Needed: 50,000 rear caps a year for a small stepper motor. The cap holds the rear bearing and shelters the connector. Heights are from the stack's rear end; x points from the axis to the connector.

- Stack 20 mm square, corners R2, bore 11 mm; bearing and bore must be concentric, for an air gap of 0.06 mm.
- Bearing 9 x 4 mm, rear face at 4.9 mm, sliding; behind it a spring washer and shim, 0.6 mm together.
- Shaft 4 mm, ending at 5.4 mm; the rotor ends 1.8 mm inside the stack.
- Four M2 screws on a 16 mm square, 300 N each; heads 3.5 x 1.3 mm, seated at 6.2 mm.
- Winding and board: from 6 mm radius to 8.65 mm at the flats, and 5.7 mm to each side round the terminal pins, which are 3.5 mm high.
- Board top at 3.0 mm, with ears at x 6 to 8.7 mm, 11.4 mm over both. The cap must take the plug's pull from them.
- Connector 9.9 mm wide, x 7.8 to 12.3 mm, height 3 to 9 mm, open to the rear. Under it a holder 9.8 mm wide, x to 11.6 mm, from the stack up to 3 mm.
- Room: 13 mm high, x to 15 mm.

Three things meet in this cap: a precise bearing seat, a well for the winding and a way out for the connector. Die-cast A380 gives the last two at no machining cost. The lathe then cuts the 10.995 mm spigot, the seat and the 9 mm pocket in one holding, so the bearing follows the stator bore. The pocket's floor lies at 5.5 mm, which leaves 0.6 mm for washer and shim.

The corners are cast lower, as screw seats at 6.2 mm. The heads then end at 7.5 mm, below the cap's rear face at 8.2 mm.

A slot about 10.5 mm wide lets the connector through, and two cheeks, 1 mm thick at the root, guard its sides. Beside the slot, the casting forms a ledge 0.2 mm above each ear of the board. When the plug is pulled, the ears come up against the ledges. The well is 4.6 mm deep and clears the terminal pins by 1.1 mm.

The part in build123d (millimetres):

```python
"""Rear cap."""

import functools
import math
from build123d import *

FRAME = 20
CORNER_R = 2
HOLE_PITCH = 16
SHAFT_HOLE_D = 5  # behind the shaft's end
REAR_L = 8.2
SCREW_HOLE_D = 2.3
SHEET = 0.35
STATOR_SHEETS = 75
CORE_SHEETS = 28
POLES = 8
BORE_D = 11
MAGNET_T = 3
MAGNET_PLAY = 0.05  # the collar is this much longer, so that the press never loads the magnet
BEARING_D = 9  # 684, 4 x 9 x 4
BEARING_W = 4
SPACER_L = 2.7
WAVE_HIGH = 0.2  # working height: 5.2 N, 860 MPa
SHIM_T = 0.4  # 0.1 to 0.9 in steps of 0.05, picked from the gauged stack, rotor and pockets: the washer stands within 0.05
DRAFT_OUT = 1
DRAFT_IN = 2
STOCK = 0.4  # on the castings' turned faces
CAST_R = 0.8
WELL_IN = 8.95  # from the axis to the flats of the well for the coil ends
WELL_CORNER_R = 1.3
LOBES_W = 12  # over the rear well's lobes round the terminal pins
REAR_WELL = 4.6
HUB_D = 11.5
SPIGOT_D = BORE_D - 0.005  # centres the cap in the stator bore
SPIGOT_L = 1.2
SPIGOT_RELIEF = 0.15  # keeps the hub off the pole tips
POCKET_D = BEARING_D  # H6, so that the outer rings slide
RING_RELIEF_D = 7  # clears the inner ring
RING_RELIEF = 0.3
LEAD_IN = 0.3
HEAD_SEAT = 6.2  # from the stack to the screw heads
HEAD_ROOM = 5.3  # from the middle to the corner reliefs
HEAD_ROOM_R = 1.9
REAR_EDGE_R = 0.5
CHEEK_IN = 5.25  # from the middle
CHEEK_OUT = 6.25
CHEEK_TO = 12.3  # from the axis
CHEEK_LEAN = 3  # degrees at their tips, where the die's halves shut on each other
CHEEK_R = 0.4
PLUG_WAY = 7.1  # from the axis to the floor of the connector's slot
EAR_ROOM = 0.35  # round the board's ears
EAR_LIFT = 0.2  # from the ears to the ledges that take the pull of the plug
LEDGE_R = 0.3
FLANGE_H = 2.2
BOARD_T = 0.8
EARS = (6, 8.7)  # from the axis
EARS_W = 11.4  # over both, and over the lobes
POLE_ANGLE = 360 / POLES
STACK_L = STATOR_SHEETS * SHEET
CORE_L = CORE_SHEETS * SHEET
COLLAR_L = MAGNET_T + MAGNET_PLAY
ROTOR_L = 2 * CORE_L + COLLAR_L
FRONT_POCKET = (ROTOR_L - STACK_L) / 2 + SPACER_L + BEARING_W  # from the stack to the pocket's floor
REAR_POCKET = FRONT_POCKET + WAVE_HIGH + SHIM_T
ON_BASE = (Align.CENTER, Align.CENTER, Align.MIN)


def tan(degrees):
    return math.tan(math.radians(degrees))


def octagon(to_flat, corner=0, to_slant=None):
    with BuildSketch(mode=Mode.PRIVATE) as sketch:
        slant = to_slant or to_flat
        Rectangle(2 * to_flat, 2 * to_flat)
        Rectangle(2 * slant, 2 * slant, rotation=POLE_ANGLE, mode=Mode.INTERSECT)
        if corner:
            fillet(sketch.vertices(), corner)
    return sketch.sketch


def lobed_octagon(to_flat, across, corner):
    """Its three flats away from the connector are widened into lobes for the terminal pins."""
    with BuildSketch(mode=Mode.PRIVATE) as sketch:
        add(octagon(to_flat))
        RectangleRounded(across, 2 * to_flat, corner)
        RectangleRounded(to_flat, across, corner, align=(Align.MAX, Align.CENTER))
    return sketch.sketch


def sharp_corners(sketch):
    """The vertices at which two edges don't run on smoothly."""
    edges = sketch.face().outer_wire().order_edges()
    kinks = [a @ 1 for a, b in zip(edges, edges[1:] + edges[:1]) if (a % 1).dot(b % 0) < 0.999]
    return [v for v in sketch.vertices() if any((Vector(v) - kink).length < 0.001 for kink in kinks)]


def section(points):
    """Half of a turned shape, as (radius, z), ready to revolve about z."""
    with BuildSketch(Plane.XZ, mode=Mode.PRIVATE) as sketch:
        Polygon(*points, align=None)
    return sketch.sketch


def rear_well_plan():
    with BuildSketch(mode=Mode.PRIVATE) as plan:
        add(lobed_octagon(WELL_IN, LOBES_W, WELL_CORNER_R))
        fillet([v for v in sharp_corners(plan) if v.X < WELL_IN - CAST_R], CAST_R)
        fillet(sharp_corners(plan), WELL_CORNER_R)
    return plan.sketch


def coil_well(plan, depth, pocket):
    """What the die's core forms: the well round the bearing hub, and the cored pocket in the hub."""
    tip, lean = -SPIGOT_L - STOCK, tan(DRAFT_IN)
    with BuildPart(mode=Mode.PRIVATE) as well:
        with BuildSketch(Plane.XY.offset(tip)):
            add(plan)
        extrude(amount=depth - tip)
        draft(well.faces().filter_by(Plane.XY, reverse=True), Plane.XY, DRAFT_IN)
        revolve(section([(0, tip), (HUB_D / 2 + tip * lean, tip), (HUB_D / 2 + depth * lean, depth), (0, depth)]), Axis.Z, mode=Mode.SUBTRACT)
        fillet(well.edges().group_by(Axis.Z)[-1], CAST_R)
    mouth, floor = POCKET_D / 2 - STOCK + 0.1, pocket - STOCK
    with BuildPart(mode=Mode.PRIVATE) as cored:
        revolve(section([(0, tip), (mouth, tip), (mouth - (floor - tip) * lean, floor), (0, floor)]), Axis.Z)
        fillet(cored.edges().group_by(Axis.Z)[-1].filter_by(GeomType.CIRCLE), CAST_R)
    return [well.part, cored.part]


def casting(outside, hollows):
    with BuildPart() as cast:
        add(outside)
        with Locations((0, 0, -SPIGOT_L - STOCK)):
            Cylinder(HUB_D / 2 + 0.5, SPIGOT_L, align=ON_BASE)
        add(hollows, mode=Mode.SUBTRACT)
    return cast.part


def seat_cuts(pocket):
    """What the lathe takes off in one holding: the seat with its spigot, and the bearing pocket."""
    low, spigot, bore = -SPIGOT_L - 1, SPIGOT_D / 2, POCKET_D / 2
    return section([(0, low), (FRAME, low), (FRAME, 0), (HUB_D / 2 + 1, 0), (HUB_D / 2 + 0.3, SPIGOT_RELIEF), (spigot, SPIGOT_RELIEF),
                    (spigot, LEAD_IN - SPIGOT_L), (spigot - LEAD_IN / 2, -SPIGOT_L),
                    (bore + LEAD_IN, -SPIGOT_L), (bore, LEAD_IN - SPIGOT_L), (bore, pocket), (RING_RELIEF_D / 2, pocket),
                    (RING_RELIEF_D / 2, pocket + RING_RELIEF), (SHAFT_HOLE_D / 2, pocket + RING_RELIEF), (SHAFT_HOLE_D / 2, FRAME), (0, FRAME)])


@functools.cache
def rear_outside():
    with BuildSketch(Plane.XY.offset(-STOCK), mode=Mode.PRIVATE) as plan:
        RectangleRounded(FRAME, FRAME, CORNER_R)
        Rectangle(CHEEK_TO - 1, 2 * CHEEK_OUT, align=(Align.MIN, Align.CENTER))
        fillet([v for v in plan.vertices() if abs(v.X - FRAME / 2) + abs(abs(v.Y) - CHEEK_OUT) < 0.01], CHEEK_R)
    with BuildSketch(Plane.XY.offset(-STOCK), mode=Mode.PRIVATE) as cross:  # what stands between the screw heads
        Rectangle(2 * HEAD_ROOM, FRAME)
        Rectangle(FRAME / 2, 2 * HEAD_ROOM, align=(Align.MAX, Align.CENTER))
        Rectangle(CHEEK_TO + 1, 2 * CHEEK_OUT, align=(Align.MIN, Align.CENTER))
        fillet([v for v in cross.vertices() if max(abs(v.X), abs(v.Y)) < FRAME / 2 - 1], HEAD_ROOM_R)
        fillet([v for v in cross.vertices() if abs(max(abs(v.X), abs(v.Y)) - FRAME / 2) < 0.01], CAST_R + 0.1)
    with BuildPart(mode=Mode.PRIVATE) as body:
        extrude(cross.sketch, amount=REAR_L + STOCK, taper=DRAFT_OUT)
        split(bisect_by=Plane(origin=(CHEEK_TO, 0, -STOCK), z_dir=(1, 0, tan(CHEEK_LEAN))), keep=Keep.BOTTOM)
        fillet([e for e in body.edges() if e.center().X > CHEEK_TO - 1 and e.bounding_box().size.Z > HEAD_SEAT], REAR_EDGE_R + 0.1)
        fillet(body.edges().group_by(Axis.Z)[-1], REAR_EDGE_R)
        extrude(plan.sketch, amount=HEAD_SEAT + STOCK, taper=DRAFT_OUT)
    return body.part


def plug_way():
    """The way for holder and connector, between the cheeks."""
    with BuildPart(mode=Mode.PRIVATE) as way:
        with BuildSketch(Plane.XY.offset(-STOCK)):
            with Locations((PLUG_WAY, 0)):
                RectangleRounded(FRAME / 2, 2 * CHEEK_IN, CHEEK_R, align=(Align.MIN, Align.CENTER))
        extrude(amount=REAR_L + 2 * STOCK, taper=DRAFT_OUT)
    return way.part


def ear_room():
    """Its floor forms a ledge over each ear of the board."""
    with BuildPart(mode=Mode.PRIVATE) as room:
        with BuildSketch(Plane.XY.offset(-STOCK)):
            with Locations((EARS[0], 0)):
                RectangleRounded(EARS[1] - EARS[0] + EAR_ROOM, EARS_W + 2 * EAR_ROOM, 2 * LEDGE_R, align=(Align.MIN, Align.CENTER))
        extrude(amount=STOCK + FLANGE_H + BOARD_T + EAR_LIFT, taper=DRAFT_IN)
        fillet(room.edges().group_by(Axis.Z)[-1], LEDGE_R)
    return room.part


def rear_casting():
    return casting(rear_outside(), coil_well(rear_well_plan(), REAR_WELL, REAR_POCKET) + [plug_way(), ear_room()])


with BuildPart() as cap:
    add(rear_casting())
    revolve(seat_cuts(REAR_POCKET), Axis.Z, mode=Mode.SUBTRACT)
    with Locations((0, 0, HEAD_SEAT)), GridLocations(HOLE_PITCH, HOLE_PITCH, 2, 2):
        Hole(SCREW_HOLE_D / 2)

result = cap.part
```
